Crews bring different lenses, so the camera on a drone's gimbal must slide to find its balance. This part carries it. Datum: a point above the axis of the cradle's cross tube, y toward the rear.

- Below: two tube collars centred at x = ±19, each 7 mm wide and 38 mm long in y. M3 bolts come up through them at y = ±15.5 and stand 5 mm above their tops.
- Above: a camera with a flat base and a 1/4-20 UNC socket at (0, 31) in its middle position. It must shift 5 mm each way in y, then lock.
- The lens reaches forward over this part, only 1 mm above the base's level.
- Load: 42 N at the socket.
- Light weight helps the tilt motor. 20 a year.

With the lens 1 mm above the camera's base, nothing may rise from the top face: no lip, no screw head. That makes the tray a flat plate, threaded from below, milled from 6061-T6 and anodised.

Thickness comes from the bolts. They enter 5 mm, so 6 mm gives them full thread without reaching the camera. Bending does not decide it: 42 N behind the collars gives only about 3 MPa.

The camera's screw runs in a slot 6.6 mm wide and 18 mm long, centred at y = 31. It gives 5.7 mm each way, and tightening the screw locks the camera.

The plate is 50 × 76 mm, from y = −24 to 52. That covers both collars at the front and leaves 12 mm behind the slot. Between the four threads, a 22 × 30 mm opening takes out metal that carries little.

CAD program (FreeCAD, mm):

```python
"""Camera tray."""

import FreeCAD as App
import Part
from FreeCAD import Vector

CLAMP_BOLTS = 31
CAMERA_TRAY = (50, 76, 6)
CAMERA_TRAY_Y = 14
CAMERA_CLAMPS = 38
TRIPOD_Y = 31
TRIPOD_SLOT = (18, 6.6)
TRAY_POCKET = (22, 30)


def rounded_box(width, length, height, radius, y=0):
    """A box centred on (0, y), standing on z = 0, with rounded upright edges."""
    box = Part.makeBox(width, length, height, Vector(-width / 2, y - length / 2, 0))
    return box.makeFillet(radius, [e for e in box.Edges if e.BoundBox.ZLength > height / 2])


def slot(length, width, height, y):
    """A slot along y, centred on (0, y), standing on z = 0."""
    r = width / 2
    low, high = y - length / 2 + r, y + length / 2 - r
    outline = Part.Wire([
        Part.Arc(Vector(r, high, 0), Vector(0, high + r, 0), Vector(-r, high, 0)).toShape(),
        Part.LineSegment(Vector(-r, high, 0), Vector(-r, low, 0)).toShape(),
        Part.Arc(Vector(-r, low, 0), Vector(0, low - r, 0), Vector(r, low, 0)).toShape(),
        Part.LineSegment(Vector(r, low, 0), Vector(r, high, 0)).toShape(),
    ])
    return Part.Face(outline).extrude(Vector(0, 0, height))


def drilled(points, d):
    """Cutters for through holes at points of the XY plane."""
    return [Part.makeCylinder(d / 2, 400, Vector(x, y, -200)) for x, y in points]


CLAMP_HOLES = [(0, s * CLAMP_BOLTS / 2) for s in (-1, 1)]
CAMERA_TRAY_HOLES = [(x * CAMERA_CLAMPS / 2, y) for x in (-1, 1) for _, y in CLAMP_HOLES]

tray = rounded_box(*CAMERA_TRAY, 5, CAMERA_TRAY_Y)
tray = tray.cut(slot(*TRIPOD_SLOT, CAMERA_TRAY[2], TRIPOD_Y))
tray = tray.cut(rounded_box(*TRAY_POCKET, CAMERA_TRAY[2], 5))
tray = tray.cut(drilled(CAMERA_TRAY_HOLES, 3))

result = tray
Part.show(result)
```
